- Closes the rear of a tubular print head and takes the conduit that brings its tubes and wires.
- Datum: centre of the face toward the head; X points forward, into the head.
- In front: a steel collar with three M3 threads at 19 mm radius, 120° apart, and a polished sleeve of 48 mm outside, which ends on this face.
- At the back: a conduit gland, M20 × 1.5, thread 9 mm long, on the axis.
- The bundle of lines inside is 8 mm thick.
- The conduit may be tugged with 100 N.
- The head must pass a 70 mm gap.
- Wiped with solvent, handled daily.
- 300 a year.

Solvent wipes and daily handling suggest acetal, which also turns fast and needs no coating. The body is round, so a lathe does most of it.

It starts at 48 mm, flush with the sleeve, and after 27 mm tapers to 38 mm at the gland. The whole is 58 mm long. An 18.5 mm bore is both the way for the lines and the core of the M20 × 1.5 thread, which is cut 12 mm deep for the gland's 9.

Three M3 screws go forward into the collar. Their seats are milled into the cone 34 mm behind the front face, as 6 mm slots open to the outside, so a cutter and a key reach them from behind, past the gland.

A 100 N tug puts 33 N on each screw. In the plastic thread it is 100/(π × 20 × 9/2) = 0.35 MPa, so the thread is not the weak point.

The part in CadQuery (millimetres):

```python
"""Rear housing."""

from math import cos, radians, sin
import cadquery as cq

CLEAR = {2: 2.4, 3: 3.4, 4: 4.5, 6: 6.6}  # clearance holes

SLEEVE_D = 48
HOUSING_L, HOUSING_STRAIGHT, HOUSING_END, HOUSING_SCREW_R, HOUSING_SEAT, SEAT_W = 58, 27, 38, 19, 34, 6
HEAD_BORE = 18.5
GLAND_THREAD = (20, 1.5, 9)
HOUSING_SCREWS = [(HOUSING_SCREW_R * cos(radians(a)), HOUSING_SCREW_R * sin(radians(a))) for a in (0, 120, 240)]

housing = (
    cq.Workplane("XY")
    .polyline([
        (0, 0),
        (0, SLEEVE_D / 2),
        (-HOUSING_STRAIGHT, SLEEVE_D / 2),
        (-HOUSING_L, HOUSING_END / 2),
        (-HOUSING_L, 0),
    ])
    .close()
    .revolve(360, (0, 0, 0), (1, 0, 0))
)

bore = cq.Workplane("YZ", origin=(-HOUSING_L, 0, 0)).circle(HEAD_BORE / 2).extrude(HOUSING_L)
gland = cq.Workplane("YZ", origin=(-HOUSING_L, 0, 0)).circle(GLAND_THREAD[0] / 2).extrude(GLAND_THREAD[2] + 3)
housing = housing.cut(bore).cut(gland)

# the screws' seats are open outward
seats = (
    cq.Workplane("YZ", origin=(-HOUSING_SEAT, 0, 0))
    .polarArray(HOUSING_SCREW_R + SEAT_W, 0, 360, len(HOUSING_SCREWS))
    .slot2D(3 * SEAT_W, SEAT_W)
    .extrude(-HOUSING_L)
)
screw_holes = (
    cq.Workplane("YZ")
    .pushPoints(HOUSING_SCREWS)
    .circle(CLEAR[3] / 2)
    .extrude(-(HOUSING_SEAT + 1))
)
housing = housing.cut(seats).cut(screw_holes)

result = housing
```
